The front plate of a laser gantry's saddle joins the cross guides to the head's vertical slide. x is from its middle, y forward from the guide blocks' faces, z from the top plate's underside.

Behind it:
- two size 25 blocks at x ±80, z -250, M6 on 35 x 35, threads 8 deep
- top plate, z 0 to 20
- 15 mm cheeks at x ±130.5, from z 20 up

In front:
- two size 20 rails seated at y 35, x ±80, z -221 to 179, M5 every 60
- a ball screw with its axis at y 45; its supports are 60 wide, their feet 25 behind the axis, with M6 screws at x ±23, z 134, 147 and -160
- M12 switches at x -47, z 40 and 175

On its edges: a motor bracket at z 220; bellows frames at z -50 and -250, y 19.

Screw thrust 2.15 kN; 0.8 g sideways with a 15 kg slide. 100 a year.

Everything on this plate is placed from two parallel faces, so it is milled from 6061-T6 plate, 276 x 502 x 35 mm, and anodised. It weighs about 12 kg. In steel it would be some 34 kg, and at 0.8 g the extra 22 kg would cost the cross drive about 170 N.

The ball screw's feet must sit 15 mm behind the rail seats. A channel 70 mm wide and 15 mm deep runs the full height, so one cut gives both supports the same seat. The 20 mm left behind it takes their M6 threads and the screw's thrust.

Screws to the blocks, top plate and cheeks enter from the front with sunk heads. Those for the blocks are sunk 17 mm, so an M6 x 25 screw enters the block by 7 mm and does not bottom. The edges are tapped for the motor bracket and the bellows.

The model, in build123d:

```python
"""Saddle front. x and z are as in the brief, but y runs backward: the guide blocks' faces lie at y -245, the rail seats at y -280."""

from collections import namedtuple
from build123d import *

Z_STROKE = 135
Z_ABOVE = 25
PAD_Z = 300
PAD_V = -205
Guide = namedtuple("Guide", "width height length pitch screw sunk block_w block_l block_h holes thread buffer")
X_GUIDE = Guide(23, 22, 2980, 60, 6, 9, 48, 84, 40, (35, 35), 8, 36)  # size 25
Z_GUIDE = Guide(20, 17.5, 400, 60, 5, 8.5, 44, 78, 30, (36, 32), 6, 24)  # size 20
FRONT_GUIDE_Z = 90
X_BLOCKS = (-80, 80)
BELLOWS_SCREWS = [(-264, 90), (-264, 290), (-130, 352), (-50, 352)]
SADDLE_Z = PAD_Z + X_GUIDE.block_h  # above the beam's underside
SADDLE_W = 276
FACE_V, FACE_Z = (-280, PAD_V - X_GUIDE.block_h), (-282, 220)  # the front plate
DECK_T = 20
CHANNEL_W, CHANNEL_D = 70, 15
DECK_SCREWS = (-115, -50, 50, 115)
SUNK = {"M6": 7, "front blocks": 17, "deck": 10, "Z blocks": 8}  # depths of the counterbores
CHEEK_T = 15
CHEEK_X = (SADDLE_W - CHEEK_T) / 2
CHEEK_FRONT_SCREWS = (70, 190)
Z_SWITCH_X = -47
Z_GUIDE_XS = (-80, 80)
Z_GUIDE_MID = -21
SLIDE_Z = (-220, 150)
SUPPORT_PITCH = 46
FIXED_SUPPORT, FLOATING_SUPPORT = (128, 153), (-170, -150)
SUPPORT_SCREWS = {FIXED_SUPPORT: [sum(FIXED_SUPPORT) / 2 + z for z in (-6.5, 6.5)], FLOATING_SUPPORT: [sum(FLOATING_SUPPORT) / 2]}
SUPPORT_SPOTS = [(x, z) for x in (-SUPPORT_PITCH / 2, SUPPORT_PITCH / 2) for heights in SUPPORT_SCREWS.values() for z in heights]
MOTOR_PLATE_SCREWS = [(-45, -262), (45, -262)]
Z_SWITCHES = [(Z_SWITCH_X, SLIDE_Z[1] + Z_ABOVE - drop) for drop in (Z_STROKE, 0)]  # they see the top edge of the slide plate
PITCH = {3: 0.5, 4: 0.7, 5: 0.8, 6: 1, 8: 1.25, 10: 1.5, 12: 1.75}
CLEAR = {3: 3.4, 4: 4.5, 5: 5.5, 6: 6.6, 8: 9, 10: 11, 12: 13.5}
COUNTERBORE = {5: 9.5, 6: 11, 8: 14, 12: 20}
UP = (0, 0, 1)
FRONT = (0, -1, 0)
SIDES = (-1, 1)
CUT = Mode.SUBTRACT
UNDER = (Align.CENTER, Align.CENTER, Align.MAX)


def seat(spot, way=UP):
    """A place on a face whose outward normal is way."""
    return Plane(origin=spot, z_dir=way).location


def block(xs, ys, zs, mode=Mode.ADD):
    with Locations(tuple((a + b) / 2 for a, b in (xs, ys, zs))):
        Box(*(abs(b - a) for a, b in (xs, ys, zs)), mode=mode)


def drill(d, spots, way, depth):
    with Locations(*[seat(spot, way) for spot in spots]):
        Cylinder(d / 2, depth, align=UNDER, mode=CUT)


def sink(spots, way, depth):
    return [Vector(spot) - Vector(way) * depth for spot in spots]


def tap(size, spots, way, depth):
    """A blind thread, drilled three pitches deeper."""
    core, deep = round(size - PITCH[size] + 0.01, 1), depth + 3 * PITCH[size]
    drill(core, spots, way, deep)
    with Locations(*[seat(spot, way) for spot in sink(spots, way, deep)]):
        Cone(0, core / 2, 0.3 * core, align=UNDER, mode=CUT)
    drill(size, spots, way, depth)


def counterbore(size, spots, way, depth, sunk):
    drill(CLEAR[size], spots, way, depth)
    drill(COUNTERBORE[size], spots, way, sunk)


def about(size, middle=0):
    return middle - size / 2, middle + size / 2


def rail_holes(guide):
    count = int(guide.length // guide.pitch) + 1
    return [guide.pitch * (k - (count - 1) / 2) for k in range(count)]


def block_holes(guide):
    """Along and across the rail."""
    return [(a, b) for a in about(guide.holes[0]) for b in about(guide.holes[1])]


face, thick = FACE_V[0], FACE_V[1] - FACE_V[0]
with BuildPart() as plate:
    block(about(SADDLE_W), FACE_V, FACE_Z)
    block(about(CHANNEL_W), (face, face + CHANNEL_D), FACE_Z, CUT)  # the ball screw's supports stand in it
    counterbore(6, [(x + a, face, FRONT_GUIDE_Z - SADDLE_Z + b) for x in X_BLOCKS for a, b in block_holes(X_GUIDE)], FRONT, thick, SUNK["front blocks"])
    counterbore(8, [(x, face, DECK_T / 2) for x in DECK_SCREWS], FRONT, thick, SUNK["deck"])
    counterbore(6, [(side * CHEEK_X, face, z) for side in SIDES for z in CHEEK_FRONT_SCREWS], FRONT, thick, SUNK["M6"])
    tap(5, [(x, face, Z_GUIDE_MID + z) for x in Z_GUIDE_XS for z in rail_holes(Z_GUIDE)], FRONT, 14)
    drill(6, [(x, face + CHANNEL_D, z) for x, z in SUPPORT_SPOTS], FRONT, thick)
    drill(12, [(x, face, z) for x, z in Z_SWITCHES], FRONT, thick)
    tap(6, [(x, v, FACE_Z[1]) for x, v in MOTOR_PLATE_SCREWS], UP, 13)
    for side in SIDES:
        tap(5, [(side * SADDLE_W / 2, v, z - SADDLE_Z) for v, z in BELLOWS_SCREWS[:2]], (side, 0, 0), 11)

result = plate.part
```
